A foot pedal outside a toilet's shroud must turn a lever inside it without backlash, and a cam too. Design the bar that joins them. Positions run along it from the cam end, in mm.

All three have hexagon sockets for 16 across flats. The cam's starts at 0. The lever grips from 81.5 to 93.5, on a land 15.95 across, and a 4 mm cross pin passes through it at 78. The pedal grips from 153.5 to 165.5, on a land of the same size. M6 screws hold cam and pedal at the ends and reach in by 10 and 13. Hubs on cam and lever turn in a fixed tube, which runs from 0.7 to 89.7.

The worst case is a stamp of 250 N on the pad, which lies at 193 along the axis and 186 to the side of it. The lever takes the torque.

Damp air, some splashes. We need 40,000 a year.

With hexagon sockets at three places, stock hexagon bar needs only a cross hole along its length. I use 16 mm aluminium 6061-T6, sawn to 165.5 so that it ends with the pedal's land, and left bare, as the alloy stands damp air.

The stamp gives a torque of 250 × 186 = 46.5 N m, or 46,500/(0.188 × 16³) = 60 MPa. At the outer end of the lever's grip it also bends the bar with 250 × (193 - 93.5) = 24.9 N m, or 24,900/(0.104 × 16³) = 58 MPa. Together that is about 120 MPa, half the alloy's minimum yield strength of 240.

Both ends are tapped M6 to a depth of 16, more than either screw reaches, with the drill running on to 20. The 4.2 cross hole lies at 78, beyond the land where the lever takes the torque, but the bar still bends there, between the tube's ends. The moment of 250 × (193 - 89.7) = 25.8 N m at the tube's outer end falls to 25.8 × 77.3/89 = 22.4 N m at the hole. The drilled section's modulus is (0.0601 × 16⁴ - 4.2 × 16³/12)/8 = 313 mm³, so that is 72 MPa. Even tripled at the hole's edge, it stays below yield. The flats, 0.05 over the lands, give a light press without play, but only if the bar is close to size. The usual h11 lets it be 0.11 under, which would leave 0.06 of play, so the bar must be ordered to h9, at most 0.043 under. Even then the press may be only 0.007, and lands moulded in nylon vary by more than that. So lever and pedal must be tried on the thinnest such bar, and their mould cores ground down until both grip it.

The part in CadQuery (millimetres):

```python
"""Pedal shaft."""

from math import cos, radians
import cadquery as cq

WALL = 3.5
BEARING_X = 65
HEX = 16
SLOT_T = 8
LEVER_X = BEARING_X + SLOT_T + 1
CROSS_PIN = 4
CROSS_X = LEVER_X - 12
CAM_X = -16
PEDAL_X = 127
PEDAL_W = 26
SHAFT_X0, SHAFT_X1, TAP_DEPTH = CAM_X, PEDAL_X + PEDAL_W - WALL, 16


def make_shaft():
    length = SHAFT_X1 - SHAFT_X0
    shaft = cq.Workplane("XY").polygon(6, HEX / cos(radians(30))).extrude(length)
    for end in ("<Z", ">Z"):  # tapped M6
        shaft = shaft.faces(end).workplane().cboreHole(5, 6, TAP_DEPTH, TAP_DEPTH + 4)
    cross_hole = (
        cq.Workplane("XZ", origin=(0, 0, CROSS_X - SHAFT_X0))
        .circle((CROSS_PIN + 0.2) / 2)
        .extrude(HEX, both=True)
    )
    return shaft.cut(cross_hole)


result = make_shaft()
```
